This is the fixed base of a four-screw lift. Datum: lift axis, x right, y to the rear, in mm.

- Four screw housings at (±176.1, ±176.1): 54 body, 80 flange on top, four M6 on a 66 circle.
- Two guide bushes at (±255, 0): 40 body, 68 flange, four M6 on 54.
- Idler post at the centre: 30 spigot, four M6 on 56.
- Gearmotor below, at (−64.4, −240.5): 68 pilot, four M6 on 80.
- It stands on four posts, each with an M8 at (±205, ±110).
- Two buffer struts underneath, M10 at (±148, −243).
- Switch bracket, M5 at (10, 268) and (50, 268); cable clamp, M4 at (±31, −52).

A controller at x 194 to 274, y 230 to 330 rises past the deck's level. The turntable's motor, 60 square, hangs from the moving carriage down past the deck at (65.2, −243.4). The worst screw presses down with 4.7 kN. The gears need parallel, true centres. Keep it light; 300 a year.

Every gear centre in the lift depends on this one piece, so it is a single flat plate with all seats bored in one set-up. A welded frame would have to be machined after welding to do the same.

I use 15.88 mm 6061-T6, laser-cut to outline. The screws stand 66 mm beyond the line of the posts, so the worst one bends the plate with 4.7 kN × 66 mm = 310 N m. Beside the weight-saving window about 163 mm of section is left there, which gives some 45 MPa.

The outline follows the load: broad at the posts, with lobes for the bushes, gearmotor and switch bracket, and two rounded ears for the struts. It ends at y 224 beside the controller. In front it is cut back to y −192 between the gearmotor and the right ear, where the turntable's motor passes. Four 104 mm windows take out weight between the seats. The strut holes are 13 mm for M10, since the welded hood strays. The bores are chamfered at the top, where housings and bushes go in. The gearmotor's pilot goes in from below, where a sharp mouth would catch it, so its bore has the same 0.5 mm chamfer at the underside too. A back-chamfering cutter reaches that through the bore, in the same set-up.

The part in CadQuery (millimetres):

```python
"""Lift deck."""

from math import cos, radians, sin, tan
import cadquery as cq

DECK_T = 15.88
CLEAR = {3: 3.4, 4: 4.5, 5: 5.5, 6: 6.6, 8: 9}  # clearance holes by thread
WIDE = {4: 5.5, 5: 6.5, 6: 8.5, 10: 13}  # where a cover or a strut meets a weldment, which strays by 0.5 to 1
LEAD_IN = 0.5
STRUT_X, STRUT_Y, STRUT_EAR = 148, -243, 16  # its screw in the deck's ear
POST_Y = 110
TRUNK_Y = -52
CLAMP_SCREW = 31
MODULE = 3
GEAR_Z = 30
IDLER_Z = 136
SCREW_R = MODULE * (GEAR_Z + IDLER_Z) / 2
SCREW_ANGLES = (45, 135, 225, 315)
LIFT_DRIVE_ANGLE = 255
HOUSING_D = 54
HOUSING_PCD = 66
GUIDE_X = 255
BUSH_D = 40
BUSH_PCD = 54
POST_PCD = 56
POST_PILOT = 30
LIFT_BOX = dict(pilot=68, pcd=80)
DECK_SCREWS = [(x, y) for x in (-205, 205) for y in (-POST_Y, POST_Y)]
SWITCH_X = 30
SWITCH_FOOT_Y = 268


def polar(r, angle):
    return r * cos(radians(angle)), r * sin(radians(angle))


def circle_of(pcd, count, start=0, centre=(0, 0)):
    return [(centre[0] + x, centre[1] + y) for x, y in (polar(pcd / 2, start + 360 * k / count) for k in range(count))]


def corner_arc(a, b, c, r):
    """Start, middle and end of the arc of radius r that rounds the corner a-b-c."""
    u, v = (a - b).normalized(), (c - b).normalized()
    half = u.getAngle(v) / 2
    return b + u * (r / tan(half)), b + (u + v).normalized() * (r / sin(half) - r), b + v * (r / tan(half))


def outline(points):
    """A closed wire through corners (x, y, radius)."""
    spots = [cq.Vector(x, y, 0) for x, y, _ in points]
    corners = [corner_arc(spots[k - 1], spots[k], spots[(k + 1) % len(spots)], p[2]) for k, p in enumerate(points)]
    wire = cq.Workplane("XY").moveTo(corners[-1][2].x, corners[-1][2].y)
    for start, middle, end in corners:
        wire = wire.lineTo(start.x, start.y).threePointArc((middle.x, middle.y), (end.x, end.y))
    return wire.close()


def flipped(points):
    return [(-p[0], *p[1:]) for p in points]


STRUT_SCREWS = [(s * STRUT_X, STRUT_Y) for s in (1, -1)]
SCREW_SPOTS = [polar(SCREW_R, a) for a in SCREW_ANGLES]
GUIDE_SPOTS = [(s * GUIDE_X, 0) for s in (1, -1)]
LIFT_DRIVE_AT = polar(SCREW_R, LIFT_DRIVE_ANGLE)
HOUSING_SCREWS = [q for spot in SCREW_SPOTS for q in circle_of(HOUSING_PCD, 4, 0, spot)]
BUSH_SCREWS = [q for spot in GUIDE_SPOTS for q in circle_of(BUSH_PCD, 4, 0, spot)]
POST_SCREWS = circle_of(POST_PCD, 4)
LIFT_BOX_SCREWS = circle_of(LIFT_BOX["pcd"], 4, LIFT_DRIVE_ANGLE + 45, LIFT_DRIVE_AT)
BRACKET_SCREWS = [(SWITCH_X + s * 20, SWITCH_FOOT_Y) for s in (-1, 1)]
TRUNK_SCREWS = [(s * CLAMP_SCREW, TRUNK_Y) for s in (-1, 1)]
DECK_BORES = [(HOUSING_D, SCREW_SPOTS), (BUSH_D, GUIDE_SPOTS), (POST_PILOT, [(0, 0)]), (LIFT_BOX["pilot"], [LIFT_DRIVE_AT])]
DECK_TAPS = [(6, HOUSING_SCREWS + BUSH_SCREWS + POST_SCREWS), (5, BRACKET_SCREWS), (4, TRUNK_SCREWS)]
DECK_HOLES = [(CLEAR[8], DECK_SCREWS), (CLEAR[6], LIFT_BOX_SCREWS), (WIDE[10], STRUT_SCREWS)]

right = [(224, -224, 46), (224, -75, 20), (298, -42, 25), (298, 42, 25), (224, 75, 20), (224, 224, 46)]
ear = [(126, STRUT_Y - STRUT_EAR, 10), (STRUT_X + STRUT_EAR, STRUT_Y - STRUT_EAR, STRUT_EAR), (STRUT_X + STRUT_EAR, -224, 8)]
deck = outline(
    [*right, (70, 224, 12), (70, 284, 10), (-10, 284, 10), (-10, 224, 12), *flipped(right[::-1]), *flipped(ear[::-1]), (-96, -296, 30), (-8, -296, 45), (-8, -192, 25), (126, -192, 12), *ear]
).extrude(DECK_T)
for d, spots in DECK_BORES:
    deck = deck.faces(">Z").workplane(origin=(0, 0, 0)).pushPoints(spots).cskHole(d, d + 2 * LEAD_IN, 90)
# the gearmotor's pilot goes in from below
deck = deck.faces("<Z").edges(cq.selectors.NearestToPointSelector((*LIFT_DRIVE_AT, 0))).chamfer(LEAD_IN)
for d, spots in [(104, circle_of(246, 4))] + DECK_TAPS + DECK_HOLES:
    deck = deck.faces(">Z").workplane(origin=(0, 0, 0)).pushPoints(spots).hole(d)

result = deck
```
